The milling spindle on our robot's tool has to stand clear of the tool changer. This part lifts it: 171 mm from the plate below to the clamp above.

Datum is the tool axis at the plate's face. The plate is 15 mm aluminium with six M10 threads right through, on a 130 mm circle, the first at 30°. Four more screws stand on the plate at (±95, ±45), with 16 mm heads that must stay reachable. On top sits the spindle's clamp, 84 x 104 mm, held by four M8 screws at (±22, ±22) that reach 12 mm down.

The spindle lies along x, its axis 218 mm above the datum. The cutter's tip is 192 mm out from the tool axis and pushes with up to 960 N. Chatter is the worry, so stiffness comes before strength, but keep it light. Wet with coolant. 1,500 a year.

Stiffness sets the column. At 88 mm across in solid 6061-T6, 960 N sideways at the cutter's tip bends it by about 0.008 mm. It also twists it with 184 N m, which moves the tip by another 0.028 mm, so 0.036 mm in all; a 50 mm column would give nearly ten times that. Stress is no issue: 163 N m of bending and 184 N m of twist at the neck make 3.4 MPa together.

The column also has to hold the clamp's four M8 threads, whose centres lie 31 mm from the axis. Their holes are tapped 14 deep.

The foot is 165 mm across and 48 thick. Its six M10 screws stand on top of it, with 13 mm between heads and column for a socket. Its rim ends before the plate's own screw heads, 15 mm away. Both diameters are round and share one axis, so the part is turned from bar, and only the holes need a jig. It weighs about 4.7 kg. Two 12 mm holes in the foot's rim take a hook spanner.

The model, in CadQuery:

```python
"""Spindle post. z is measured from the face of the robot's tool flange: the brief's datum, the plate's face, is at z = 247."""

import math
import cadquery as cq

PITCH = {8: 1.25}
TAP_DRILL = {8: 6.8}
CLEARANCE = {10: 11}


def polar(r, angle):
    return r * math.cos(math.radians(angle)), r * math.sin(math.radians(angle))


PLATE_Z = 232
CLAMP_Z = 418
TOOL_PLATE_T = 15
POST_AT = PLATE_Z + TOOL_PLATE_T
FLANGE_D, FLANGE_T = 165, 48
COLUMN_D = 88
EDGE = 1
SADDLE_TAP_DEPTH = 14

base = cq.Workplane("XY", origin=(0, 0, POST_AT))
top = cq.Workplane("XY", origin=(0, 0, CLAMP_Z))

# flange and column, with all outer corners chamfered
flange = base.circle(FLANGE_D / 2).extrude(FLANGE_T).edges("%CIRCLE").chamfer(EDGE)
column = base.circle(COLUMN_D / 2).extrude(CLAMP_Z - POST_AT).faces(">Z").edges().chamfer(EDGE)
post = flange.union(column)

# clearance holes for the M10 post screws
post = post.cut(base.polarArray(130 / 2, 30, 360, 6).circle(CLEARANCE[10] / 2).extrude(FLANGE_T))

# M8 tapped holes for the saddle screws, the tap drill going two pitches deeper
saddle = top.rect(2 * 22, 2 * 22, forConstruction=True).vertices()
post = post.cut(saddle.circle(TAP_DRILL[8] / 2).extrude(-(SADDLE_TAP_DEPTH + 2 * PITCH[8])))
post = post.cut(saddle.circle(8 / 2).extrude(-SADDLE_TAP_DEPTH))

# for a hook spanner
for a in (60, 120):
    side = cq.Plane(origin=(*polar(FLANGE_D / 2, a), POST_AT + 34), xDir=(0, 0, 1), normal=(*polar(1, a), 0))
    post = post.cut(cq.Workplane(side).circle(12 / 2).extrude(-9))

result = post
```
